- Closes the side of a corner TV cabinet that faces the room's wall, and keeps the case from racking.
- Datum: floor z = 0; u = 0 at the panel's front edge, running along the wall toward the room's corner.
- Outer leg: a seat 6 deep at u 0 to 19, starting at z 65 with an 11 mm radius in its lower corner.
- Rear post: a flat face at u 333 to 395. The back panel's plane starts at u 395.
- Two 18 mm floors touch the inner face, centred at z 85 and 258; the lower one's underside is at z 76.
- Cabinet top at z 705. The wall is 11 beyond the panel's outer face.
- Load: the 750 N cabinet is lifted by its ends, which shears the panel with up to 375 N.
- Air dry in winter, damp in summer; hidden in use.
- Number needed: 240 a year.

A panel that must brace the case has to be fixed along both upright edges, and solid wood fixed like that would split in a dry winter. So it is 6 mm plywood, which fills the leg's seat flush.

It measures 395 x 629, from the underside of the lower floor to the top. Starting at z 76 keeps its square corner above the radius in the seat, so the corner needs no trimming.

Four screws go into the leg and four into the post, each 10 from the edge and about 160 apart. At 375 N each screw takes 94 N upright. The two rows are 375 apart, so they must also hold a moment of 141 N·m, which adds up to 134 N level on the end screws. Together that is 163 N, or 7.8 N/mm² on 3.5 x 6 mm of plywood, which bears 30 or more under a screw. Two more in the middle hold the panel to the floors' edges. All heads are countersunk, so nothing stands out toward the wall.

The sheet is routed to outline and drilled in one setting, and the panel can be unscrewed to reach the side bay.

The model, in CadQuery:

```python
"""Wall panel; x = 0 is its middle (u 198), y = 0 its inner face and z = 0 the floor."""

from math import sqrt
import cadquery as cq

BOARD, PLY, THIN_PLY = 19, 18, 6
HEIGHT = 730
TOP_T = 25
CASE_H = HEIGHT - TOP_T
LEG_SIDE = 28
BOTTOM_Z = 94
DECK_Z = 249
SIDE_L = 260
SIDE_RAIL_T = 22
OUTER_LEG_T = 38
FLOOR_GAP = BOTTOM_Z - PLY
BACK_Y = 516
WALL_REBATE_W = 19
WALL_AT = SIDE_L + OUTER_LEG_T - THIN_PLY  # inner face of a wall panel, along the side
WALL_START = SIDE_RAIL_T - WALL_REBATE_W
WALL_W = (BACK_Y - LEG_SIDE) * sqrt(2) - WALL_AT - WALL_START
PANEL_SCREW = (3.5, 20)
EDGE_SCREW_Z, WALL_SCREW_EDGE = (150, 310, 470, 625), 10
ROW_SCREW_Z = (BOTTOM_Z - PLY / 2, DECK_Z + PLY / 2, CASE_H - BOARD / 2)
BOTH = (-1, 1)  # left, right

# (z, x) on the rear face
WALL_SCREWS = [
    (z, side * (WALL_W / 2 - WALL_SCREW_EDGE)) for side in BOTH for z in EDGE_SCREW_Z
] + [(z, 0) for z in ROW_SCREW_Z[:2]]

d = PANEL_SCREW[0]
panel = (
    cq.Workplane("XY", origin=(0, 0, FLOOR_GAP))
    .box(WALL_W, THIN_PLY, CASE_H - FLOOR_GAP, centered=(True, False, False))
    .copyWorkplane(cq.Workplane("ZX", origin=(0, THIN_PLY, 0)))
    .pushPoints(WALL_SCREWS)
    .cskHole(d + 0.5, 2 * d, 90)
)

result = panel
```
